Please design the stiffener that props a robot pedestal's column against its floor plate and top plate. Measure from the column's outer face and the floor plate's upper side. The column wall is 371 mm high. The top plate reaches 105 mm out from the wall, the floor plate 225 mm. The rib is welded to all three. The floor plate is 20 mm S235.

The robot's three feet stand on the top plate, one midway between two ribs, the others 56 mm from a rib's middle. In an emergency stop a foot presses or pulls with up to 24 kN, so reckon with 20 kN per rib. People walk close past and fitters need to reach the floor anchors between the ribs. There are eight on each pedestal: 8,000 a year.

Strength is not the difficulty: 20 kN on a strip 100 × 20 mm is 10 MPa. The rib is there to keep the top plate from flexing and to widen the column's stance.

So it has two widths. The upper part is 100 mm wide, which supports the top plate to within 5 mm of its edge and leaves room for a weld. The foot runs out 220 mm, again 5 mm short of the plate's edge. It is only 90 mm high there, so a ratchet on an extension can swing over it. A 40 mm radius joins the two, where a sharp inner corner would gather stress. The toe's outer corner is cut by 25 mm, because people walk close past it.

It is cut by laser from 20 mm S235, the same plate as the floor plate, so both nest on one sheet. The laser leaves sharp edges, just where shins pass and fitters' hands reach in. So the edges of both faces are broken by 0.4 mm before the rib is welded in, save those that lie against the wall or the plates. The toe's two corners are cut with a 2 mm radius. It is painted with the welded pedestal.

CAD program (build123d, mm):

```python
"""Rib."""

import math
from build123d import *

PEDESTAL_HEIGHT = 415
FLOOR_THICK = 20
TOP_THICK = 24
COLUMN_HEIGHT = PEDESTAL_HEIGHT - FLOOR_THICK - TOP_THICK
RIB_THICK, RIB_TOP, RIB_FOOT, RIB_TOE, RIB_RADIUS, RIB_CORNER = 20, 100, 220, 90, 40, 25
EDGE_BREAK, CORNER_RADIUS = 0.4, 2  # on the edges that shins and hands meet; at the toe's two corners


def outline(corners, inset=0):
    """A closed wire through corners (u, v, radius), drawn in by inset."""
    points = [Vector(u, v) for u, v, _ in corners]
    hand = math.copysign(1, sum(a.cross(b).Z for a, b in zip(points, points[1:] + points[:1])))
    bends = []
    for a, p, b, corner in zip(points[-1:] + points, points, points[1:] + points[:1], corners):
        u, v = (p - a).normalized(), (b - p).normalized()
        turn = math.atan2(u.cross(v).Z, u.dot(v))
        p = p + Vector(-u.Y - v.Y, u.X + v.X) * (hand * inset / (1 + u.dot(v)))
        r = max(corner[2] - inset * math.copysign(1, turn * hand), 0.5) if corner[2] else 0
        reach = r * abs(math.tan(turn / 2))
        bends.append((p - u * reach, p + (v - u).normalized() * (r / math.cos(turn / 2) - r), p + v * reach) if r else (p,))
    edges = []
    for bend, after in zip(bends, bends[1:] + bends[:1]):
        edges += [Edge.make_three_point_arc(*bend)] if len(bend) == 3 else []
        edges.append(Edge.make_line(bend[-1], after[0]))
    return Wire(edges)


def pierced(corners, *patterns):
    """A flat blank: the outline less patterns of round holes (diameter, points)."""
    with BuildSketch() as sketch:
        add(Face(outline(corners)))
        for d, points in patterns:
            with Locations(*points):
                Circle(d / 2, mode=Mode.SUBTRACT)
    return sketch.sketch


corners = ((0, 0, 0), (RIB_FOOT, 0, 0), (RIB_FOOT, RIB_TOE - RIB_CORNER, CORNER_RADIUS), (RIB_FOOT - RIB_CORNER, RIB_TOE, CORNER_RADIUS), (RIB_TOP, RIB_TOE, RIB_RADIUS), (RIB_TOP, COLUMN_HEIGHT, 0), (0, COLUMN_HEIGHT, 0))
with BuildPart() as rib:
    extrude(pierced(corners), RIB_THICK)
    edges = [edge for face in rib.faces().filter_by(Plane.XY) for edge in face.edges()]
    # those against the wall (x = 0), the floor plate (y = 0) and the top plate stay square
    chamfer([edge for edge in edges if (edge @ 0.5).X > 0.1 and 0.1 < (edge @ 0.5).Y < COLUMN_HEIGHT - 0.1], EDGE_BREAK)

result = rib.part
```
